- One of two bars in a finger-worked toggle that unlocks a multirotor's landing leg. It joins the lever's knee to a collar that slides 6 mm along the leg.
- Datum: the lever's pivot, Y along the leg. At rest the knee is at 55.8 mm and 5 mm off the line; the collar's pin is at 105.5 mm on the line.
- Both pins carry bushes 4.95 mm in diameter, with 2.7 mm between a 7 mm flange and the face behind it.
- The lever carries a stop screw with a 4.5 mm head, 7.65 mm from the knee: 6.3 mm beyond it along the lever, and 4.3 mm to the side that the knee bends to. This part must meet it at two limits: with the bars 4.3° from straight, which is a little past their rest, and bent 40.3°.
- Load: 12 N of spring along the leg.
- Outdoors; 800 a year.

From the knee to the collar's pin is √(49.7² + 5²) = 50 mm, so the eyes are 50 mm apart. The spring's force is small: with the collar drawn, the link leans 21° and carries 12 / cos 21° = 13 N. Thickness therefore follows the bushes, 2.5 mm in a 2.7 mm space, and the link turns freely.

A flat outline in 6061-T6 sheet suits laser cutting. The two eyes are reamed to 5 mm, for 0.05 mm of play, and the part is anodised. Each eye is 8 mm across, which leaves 1.5 mm of wall; the shank is 5 mm wide.

The shank's edge is one stop, met just before the bars are straight. A thumb 4 mm wide, reaching out beside the knee, is the other and ends the pull.

There the link bears the hand too. Take a hard pull of 50 N at the knee, square to the leg, and leave out the spring, which eases it. The collar's pin then holds 50 × 53 / 99.5 = 26.6 N, 46.6 mm along the leg from the knee, which bends the link with 1240 N·mm. The thumb meets the screw 6.4 mm out from the knee, with 1240 / 6.4 = 194 N. The shank sees at most 1240 / (2.5 × 5² / 6) = 119 MPa, and the thumb, where its sides run into the eye 2.9 mm short of the screw, 194 × 2.9 / (2.5 × 4² / 6) = 84 MPa. Both are under half the yield of 6061-T6, about 276 MPa.

The weak spot is the eye's wall between them, 1.5 mm wide and 3.25 mm from the knee's centre. Hooked round the bush, it is pulled with 1240 / 3.25 = 382 N, or 382 / (1.5 × 2.5) = 102 MPa, and it bends as well, which this sum leaves out. So pull a first toggle against its stop with 50 N, and measure whether the eye is still round.

The part in FreeCAD (millimetres):

```python
"""Toggle link. Along Y from the knee; the lever's stop screw plays between its shank and its thumb."""

from math import acos, asin, atan2, cos, degrees, hypot, radians, sin, sqrt

import FreeCAD as App
import Part
from FreeCAD import Vector

BOLT_TRAVEL = 6
LEVER_L, LINK_L, LINK_W, LINK_EYE, LINK_T, LINK_HOLE = 56, 50, 5, 8, 2.5, 5
KNEE_BENT = 5
KNEE_LEAST = 2
STOP_REACH = 6
STOP_HEAD_D = 4.5
THUMB_W = 4


LEVER_LEAN, LINK_LEAN = degrees(asin(KNEE_BENT / LEVER_L)), degrees(asin(KNEE_BENT / LINK_L))
TOGGLE_SPAN = LEVER_L * cos(radians(LEVER_LEAN)) + LINK_L * cos(radians(LINK_LEAN))
LEVER_THROW = degrees(acos((LEVER_L**2 + (TOGGLE_SPAN - BOLT_TRAVEL) ** 2 - LINK_L**2) / (2 * LEVER_L * (TOGGLE_SPAN - BOLT_TRAVEL)))) - LEVER_LEAN
LINK_THROW = degrees(asin(LEVER_L * sin(radians(LEVER_THROW + LEVER_LEAN)) / LINK_L)) - LINK_LEAN
LEAST_BEND = degrees(asin(KNEE_LEAST / LEVER_L) + asin(KNEE_LEAST / LINK_L))
LINK_STOP = ((LINK_W + STOP_HEAD_D) / 2, STOP_REACH)
THUMB_L = hypot(*LINK_STOP)
THUMB_ANGLE = degrees(atan2(LINK_STOP[1], LINK_STOP[0]) - asin((THUMB_W + STOP_HEAD_D) / 2 / THUMB_L)) - (LEVER_LEAN + LEVER_THROW + LINK_LEAN + LINK_THROW - LEAST_BEND)


def holes(places, d):
    """Round holes through the link, as cylinders to cut."""
    return [Part.makeCylinder(d / 2, LINK_T + 2, Vector(x, y, -1)) for x, y in places]


def toggle_bar(length):
    """A slim shank along Y, with an eye at each end."""
    w, r = LINK_W / 2, LINK_EYE / 2
    h = sqrt(r**2 - w**2)  # where the shank's sides meet the eye
    a, b = Vector(w, h, 0), Vector(w, length - h, 0)
    c, d = Vector(-w, length - h, 0), Vector(-w, h, 0)
    edges = [
        Part.LineSegment(a, b).toShape(),
        Part.Arc(b, Vector(0, length + r, 0), c).toShape(),
        Part.LineSegment(c, d).toShape(),
        Part.Arc(d, Vector(0, -r, 0), a).toShape(),
    ]
    return Part.Face(Part.Wire(edges))


def thumb_slot(length, width):
    """A round-ended bar along X, from the origin."""
    r = width / 2
    a, b = Vector(0, -r, 0), Vector(length, -r, 0)
    c, d = Vector(length, r, 0), Vector(0, r, 0)
    edges = [
        Part.LineSegment(a, b).toShape(),
        Part.Arc(b, Vector(length + r, 0, 0), c).toShape(),
        Part.LineSegment(c, d).toShape(),
        Part.Arc(d, Vector(-r, 0, 0), a).toShape(),
    ]
    return Part.Face(Part.Wire(edges))


bar = toggle_bar(LINK_L).extrude(Vector(0, 0, LINK_T))
thumb = thumb_slot(THUMB_L, THUMB_W).extrude(Vector(0, 0, LINK_T))
thumb.rotate(Vector(0, 0, 0), Vector(0, 0, 1), THUMB_ANGLE)

part = bar.fuse(thumb).removeSplitter()
for hole in holes([(0, 0), (0, LINK_L)], LINK_HOLE):
    part = part.cut(hole)

result = part.removeSplitter()
Part.show(result)
```
